Each front motor of a quadcopter sits at the end of one removable arm. One shape must serve left and right, so 3,000 are needed a year.

Positions are in mm from the frame's centre, nose toward -y:
- Rotor axis at (165, -80). The motor takes four M3 screws on a 16 to 19 mm circle and needs 7.6 mm free for its shaft.
- Root screws, M3: (30.3, -45.4), (12, -22.7), (5.5, -37.5).
- The root lies between two plates 6 mm apart, whose edge is 8 mm outside the first screw. It meets its twin at x = 0.
- Behind it lies a fixed block, with its edge at y = -16.9 as far as x = 16.3, then slanting to (25.5, -21).
- A soft shoe will be shaped to the tip and snap over it.

Thrust is 25 N upward. The arm must slide out sideways once its screws are removed. Low mass matters. Carbon- and glass-fibre sheet can't be cut.

The plates fix the thickness at 6 mm, so strength has to come from the outline. I rout it from phenolic laminate and chamfer both faces alike; turned over, the same piece fits the other side.

The arm is a 14.5 mm neck that splits into a 12.85 mm beam and a rib about 4.4 mm wide, with one long triangular slot between them. The rib widens the root, which steadies the arm against swinging.

The outer screw hole is 139 mm from the rotor. There the beam alone sees 25 × 139 / (9.65 × 6² / 6) = 60 MPa, against 100 MPa or more for common grades. Stiffness is the weak side: I estimate 10 mm of rise at full thrust, still to be tested.

The motor pad is about 26 mm wide, with four radial M3 slots that cover both circles. It tapers to a blunt tip 34 mm beyond the axis, which gives the shoe something to catch.

The model, in build123d:

```python
"""Front arm."""

import math
from build123d import *

ARM_T = 6
M3_CLEAR = 3.2
INSIDE_R = 1.1  # smallest inside corner of the routed pieces
EDGE = 0.3
FRONT_ROTOR = (165, -80, -14)
NECK = 7.25
PAD_EDGE = [(-24, NECK, 25), (-5.5, 13.2, 3), (0, 11, 3), (6.5, 13.2, 3), (34, 3.8, 4.5)]
PAD_WINDOW = [(11.5, -4.3, 1.3), (28, 0, 1.8), (11.5, 4.3, 1.3)]
MOTOR_CIRCLES = (16, 19)
MOTOR_BORE = 7.6
FRONT_LOBE = (30.3, -45.4)
FRONT_POST = (12, -22.7)
FRONT_INNER = (5.5, -37.5)
BUTT = 0.05  # half the play between the roots
KEY_FRONT = -17
FRONT_RIB = [(-62, NECK, 60), (-159.5, 24.7, INSIDE_R)]
FRONT_SLOT = [(-78, 5.6, INSIDE_R), (-144, 17.5, 1.5), (-147, 5.6, 1.5)]
FRONT_ROOT = [(BUTT, KEY_FRONT, 1), (BUTT, -46.3, 1)]


def anticlockwise(corners):
    area = sum(a[0] * b[1] - b[0] * a[1] for a, b in zip(corners, [*corners[1:], corners[0]]))
    return list(corners if area > 0 else corners[::-1])


def profile(corners, plane=Plane.XY):
    """A sketch through corners (u, v) or (u, v, radius)."""
    corners = anticlockwise(corners)
    with BuildSketch(plane) as sketch:
        Polygon(*[c[:2] for c in corners], align=None)
        for radius in sorted({c[2] for c in corners if len(c) > 2}):
            places = [c[:2] for c in corners if c[2:] == (radius,)]
            fillet([v for v in sketch.vertices() if any(math.dist((v.X, v.Y), p) < 1e-4 for p in places)], radius)
    return sketch.sketch


def on_arm(rotor, places):
    """Places of the frame, along and across the arm from its rotor axis."""
    x, y, sweep = rotor
    turned = [Vector(p[0] - x, p[1] - y).rotate(Axis.Z, -sweep) for p in places]
    return [(t.X, t.Y, *p[2:]) for t, p in zip(turned, places)]


def motor_pad(edge=PAD_EDGE):
    return [*[(u, -v, *r) for u, v, *r in edge], *reversed(edge)]


def motor_slots(width, plane=Plane.XY):
    with BuildSketch(plane) as slots:
        with PolarLocations(sum(MOTOR_CIRCLES) / 4, 4, start_angle=45):
            SlotCenterToCenter((MOTOR_CIRCLES[1] - MOTOR_CIRCLES[0]) / 2, width)
    return slots.sketch


def rims(part):
    """The outer edges of a flat piece's lower and upper face."""
    faces = part.faces().sort_by(Axis.Z)
    return faces[0].outer_wire().edges(), faces[-1].outer_wire().edges()


FRONT_ARM_EDGE = motor_pad() + FRONT_RIB + on_arm(FRONT_ROTOR, FRONT_ROOT)
FRONT_ARM_WINDOWS = [PAD_WINDOW, FRONT_SLOT]
FRONT_ARM_HOLES = on_arm(FRONT_ROTOR, [FRONT_LOBE, FRONT_POST, FRONT_INNER])
edge = FRONT_ARM_EDGE
windows = FRONT_ARM_WINDOWS
holes = FRONT_ARM_HOLES

with BuildPart() as part:
    extrude(profile(edge), ARM_T)
    lower, upper = rims(part.part)
    chamfer(lower + upper, EDGE)
    for window in windows:
        extrude(profile(window), ARM_T, mode=Mode.SUBTRACT)
    extrude(motor_slots(M3_CLEAR), ARM_T, mode=Mode.SUBTRACT)
    Hole(MOTOR_BORE / 2)
    with Locations(*holes):
        Hole(M3_CLEAR / 2)

result = part.part
```
